In a four-pin power receptacle for 600 V, this part holds the pins in place and insulates them from the metal shell. Taking the front of the shell's ledge as datum, the ledge is 2 mm thick with a 16.5 mm opening and a notch 3 mm wide that reaches a radius of 9.15 mm at 0°, and behind it the shell is bored to 18.6 mm; a flat rubber seal rests on this part's front, level with the datum. The pins stand on a 9 mm circle at 45, 135, 225 and 315°, with necks 3.46 mm thick and 6 mm long and shoulders that bear on its back, where casting epoxy is later poured and cured at 70 °C and has to bond; 500 a year.

The poured epoxy has to stick to the back, so the part is an epoxy moulding compound, compression-moulded. It is also stiff and holds its size through the cure.

The body is 18.3 mm across and 4 mm thick, with 1° of draft, and sits behind the ledge. A 16.4 mm spigot fills the ledge's opening with 0.1 mm of play and brings the front level with the ledge. A key 2.9 mm wide enters the notch and fixes the angle of the pins.

The four holes are drilled and reamed to 3.5 mm after moulding, located from spigot and key, because the plug's sockets need the pins in their places. The necks have 0.04 mm of play. About 2.9 mm of material stays between neighbouring holes, and the necks stand 2.0 mm from the metal ledge.

The part in OpenSCAD (millimetres):

```openscad
// Insert. z = 0 is its back, where the pins' shoulders bear; its front, level with the datum, is at z = 6.

$fn = 96;

BREAK = 0.2;
LEDGE_BORE = 16.5;
LEDGE_T = 2;
NOTCH_W = 3;
INSERT_D = 18.3;
INSERT_T = 6;
INSERT_HOLE = 3.5;
INSERT_PLAY = 0.1;
INSERT_KEY_TO = 8.9;
PINS = 4;
PIN_CIRCLE = 9;
PIN_ANGLE = 45;
DRAFT = 1;
eps = 0.01;

body_t = INSERT_T - LEDGE_T;
spigot_r = (LEDGE_BORE - INSERT_PLAY) / 2;
key_w = NOTCH_W - INSERT_PLAY;

// Drafted body and spigot, with the spigot's top rim chamfered
module body() {
    rotate_extrude()
        polygon([
            [0, 0],
            [INSERT_D / 2, 0],
            [INSERT_D / 2 - body_t * tan(DRAFT), body_t],
            [spigot_r, body_t],
            [spigot_r, INSERT_T - BREAK],
            [spigot_r - BREAK, INSERT_T],
            [0, INSERT_T]
        ]);
}

// Key, chamfered along its top edges
module key() {
    translate([0, 0, body_t - eps])
        hull() {
            translate([0, -key_w / 2, 0])
                cube([INSERT_KEY_TO, key_w, LEDGE_T - BREAK + eps]);
            translate([0, -key_w / 2 + BREAK, 0])
                cube([INSERT_KEY_TO - BREAK, key_w - 2 * BREAK, LEDGE_T + eps]);
        }
}

// Through hole with a chamfered rim at the bottom
module pin_hole() {
    translate([0, 0, -eps])
        cylinder(d = INSERT_HOLE, h = INSERT_T + 2 * eps);
    translate([0, 0, -eps])
        cylinder(r1 = INSERT_HOLE / 2 + BREAK + eps, r2 = INSERT_HOLE / 2, h = BREAK + eps);
}

difference() {
    union() {
        body();
        key();
    }
    for (i = [0 : PINS - 1])
        rotate([0, 0, PIN_ANGLE + i * 360 / PINS])
            translate([PIN_CIRCLE / 2, 0, 0])
                pin_hole();
}
```
